An oven's cooling air must travel from a blower outlet, 204 mm wide, to a row of slots in an upright front plate 336 mm ahead; the slots span 472 mm and lie 9.5 to 20.5 mm above the steel deck, which carries the blower and ends against the plate's back. A control panel passes 24.7 mm above the deck in front of the plate, whose top edge is 23.8 mm up, and the air must not escape into the gap between them. A separate steam flue, 23.8 mm high, stands on the deck behind one slot and has to fit inside; the deck offers screw holes 36 mm behind the plate at 235 mm each side of the middle, and 296 mm behind it at 128 mm.

The deck already gives a floor, so I only add a roof and two walls. One 0.6 mm DC01 blank does this, folded along four straight lines and powder coated black.

The roof widens from 204 mm at the blower to 480 mm at the front plate, so every slot lies within the mouth. Straight walls keep the folds simple; a curved flare would need a drawn part.

At 24.6 mm the duct is as high as the control panel allows, and the flue passes beneath the roof. The roof runs on 20 mm beyond the walls, over the plate's top edge and under the panel, and so covers the gap there. The walls themselves end on the plate.

Each wall turns outward into a foot with two 4.8 mm holes for tapping screws. The feet lie outside the air stream.

The part in CadQuery (millimetres):

```python
"""Duct. Its walls end on the front plate; its roof runs on over the plate and under the control panel.

It is drawn upside down: z runs from the roof's top down to the deck, and y from the blower to the plate.
FACE_Y, DUCT_Y and the screws' 80 and 340 count back from the oven's front face; FASCIA_Z, DECK_Z and TOP_Z count up from under its feet.
"""

import math

import cadquery as cq

HANDS = (1, -1)
THIN = 0.6
CLEAR = 4.8
FASCIA_Z = 548
FACE_Y = 44
DECK_Z = 478
TOP_Z = 594
LAP = 20
PANEL_H = 2 * (TOP_Z - THIN - FASCIA_Z - 0.1)
DUCT_Y, DUCT_H, MOUTH_X, THROAT_X = 380, FASCIA_Z - PANEL_H / 2 - DECK_Z - 0.1, 240, 102

length = DUCT_Y - FACE_Y
DUCT_SCREWS = [
    (s * (THROAT_X + 10 + (MOUTH_X - THROAT_X) * (DUCT_Y - y) / length), DUCT_Y - y)
    for s in HANDS
    for y in (80, 340)
]

corners = [(-THROAT_X, 0), (THROAT_X, 0), (MOUTH_X, length), (-MOUTH_X, length)]
roof = (
    cq.Workplane("XY")
    .polyline(corners)
    .close()
    .extrude(THIN)
    .union(
        cq.Workplane("XY", origin=(0, length, 0))
        .box(2 * MOUTH_X - 4, LAP, THIN, centered=(True, False, False))
    )
)

# The section of a formed edge: x points out of the duct, y along its height
run = MOUTH_X - THROAT_X
bend = 2 * THIN  # outside radius
mid = bend * math.sqrt(0.5)
flange = (
    cq.Workplane(cq.Plane(origin=(THROAT_X, 0, 0), xDir=(length, -run, 0), normal=(-run, -length, 0)))
    .moveTo(0, 0)
    .threePointArc((mid, bend - mid), (bend, bend))
    .lineTo(bend, DUCT_H - bend)
    .tangentArcPoint((THIN, THIN))
    .hLine(14)
    .vLine(THIN)
    .hLine(-14)
    .tangentArcPoint((-bend, -bend))
    .lineTo(THIN, bend)
    .tangentArcPoint((-THIN, -THIN))
    .close()
    .extrude(-math.hypot(run, length))
)

screw_holes = (
    cq.Workplane("XY", origin=(0, 0, DUCT_H - THIN))
    .pushPoints(DUCT_SCREWS)
    .circle(CLEAR / 2)
    .extrude(4, both=True)
)

result = roof.union(flange).union(flange.mirror("YZ")).cut(screw_holes)
```
